A balancer for tools of 9 to 15 kg stores its lifting work in this spring, 8,000 of which are needed a year. It lies in a round case of 65 mm inside radius and 56.7 mm inside width, on a 27 mm arbor with a 2.4 mm slit that starts 9.2 mm from the axis; its driving flank runs parallel to a radius, 2 mm beside it, and has its edge rounded to 2 mm. Its outer end pulls on the free edge of a steel lip 2.66 mm thick, centred 61.5 mm from the axis. Each stroke winds it 4.5 turns; the torque should rise from 4.4 to 8.2 N m at 12 kg, and from 5.4 to 10.2 N m at 15 kg, where it must last 100,000 strokes. Up to 6 turns of preload set the load. Under load its outer coil must stay within 60 mm of the axis; slack or broken, it must spread to the wall and so push out the plunger that arrests a falling tool. It runs in grease.

The rate comes first: 12 kg asks for 3.8 N m of growth in 4.5 turns. Strip of 55 × 0.9 mm, about 5.45 m long, gives 2π × 206,000 × 55 × 0.9³ / (12 × 5,450) = 0.79 N m a turn, or 3.6 N m.

The width nearly fills the case and leaves 1.7 mm of side play. Wound solid on the arbor the strip makes 31 turns, and laid on the wall 15. Of the 16 between them 12.3 can be used, as the slack spring keeps 19 turns in its case. They cover 4.5 of stroke and 6 of preload, and leave 1.8.

At 15 kg I expect a peak of about 9.8 N m, 0.4 N m under the figure asked for, which is 1,320 MPa nominal. The 10.5 turns alone would give 8.3 N m; the rest comes from squeezing the spring into its case, about a turn, and from coils that touch late in the stroke and stiffen it. The life at that stress needs a cycle test. The strip's long edges are rounded to 0.4 mm, since cracks would start at sharp ones.

The inner end is a short tab for the slit, and the outer end a hook round the lip, both bent to 2 mm inside radius. Hardened strip would crack at such bends, so ends and coils are formed soft, then hardened and tempered.

The model shows the spring wound for 15 kg at the start of the stroke, with 25 turns, and it must not be formed to that shape: it would go solid after 6.3 turns, at about 5 N m. Free, its curvature (1/radius) must be 0.0174 per mm less than when wound solid, except that the outer coils lie at 1.4 mm pitch within a radius of 76 mm, so that a slack spring presses on the wall.

The model, in FreeCAD:

```python
"""Spiral spring, drawn wound for 15 kg at the start of the stroke, not in its free shape."""

import FreeCAD as App
import Part
from FreeCAD import Vector
from math import cos, radians, sin

SPRING_W = 55
SPRING_T = 0.9
SPRING_EDGE = 0.4  # rounding of the long edges, where cracks would start
SPRING_BEND = 2.45
COILS = [14, 14, *[16 + 38 * k / 47 for k in range(48)], 59.05]  # radius at each half turn; loaded coils bunch to one side
SPRING_START = Vector(COILS[0] - SPRING_BEND - 2, -SPRING_W / 2, SPRING_BEND)
SPRING_PATH = [2, (-90, SPRING_BEND), *[(-180, (a + b) / 2) for a, b in zip(COILS, COILS[1:])], (180, SPRING_BEND), 6]


def polar(r, angle):
    return Vector(r * cos(radians(angle)), 0, r * sin(radians(angle)))


def strip(start, heading, path, thickness):
    """The edge of a bent strip. The path of its middle lists straights and (angle to the left, radius)."""
    sides = []
    ends = []
    for side in (thickness / 2, -thickness / 2):
        first = point = start + polar(side, heading + 90)
        way = heading
        edges = []
        for move in path:
            if isinstance(move, tuple):
                angle, radius = move
                left = angle / abs(angle)
                radius -= side * left
                center = point + polar(radius, way + 90 * left)
                middle = center + polar(radius, way - 90 * left + angle / 2)
                end = center + polar(radius, way - 90 * left + angle)
                edges.append(Part.Arc(point, middle, end).toShape())
                way += angle
            else:
                end = point + polar(move, way)
                edges.append(Part.LineSegment(point, end).toShape())
            point = end
        sides.append(edges)
        ends.append((first, point))
    start_line, end_line = [Part.LineSegment(*pair).toShape() for pair in zip(*ends)]
    return Part.Face(Part.Wire([*sides[0], end_line, *reversed(sides[1]), start_line]))


spring = strip(SPRING_START, 0, SPRING_PATH, SPRING_T).extrude(Vector(0, SPRING_W, 0))
long_edges = [edge for edge in spring.Edges if edge.BoundBox.YLength < 1 and edge.Length > 1.5 * SPRING_T]  # not those of the two ends
spring = spring.makeFillet(SPRING_EDGE, long_edges)

result = spring
Part.show(result)
```
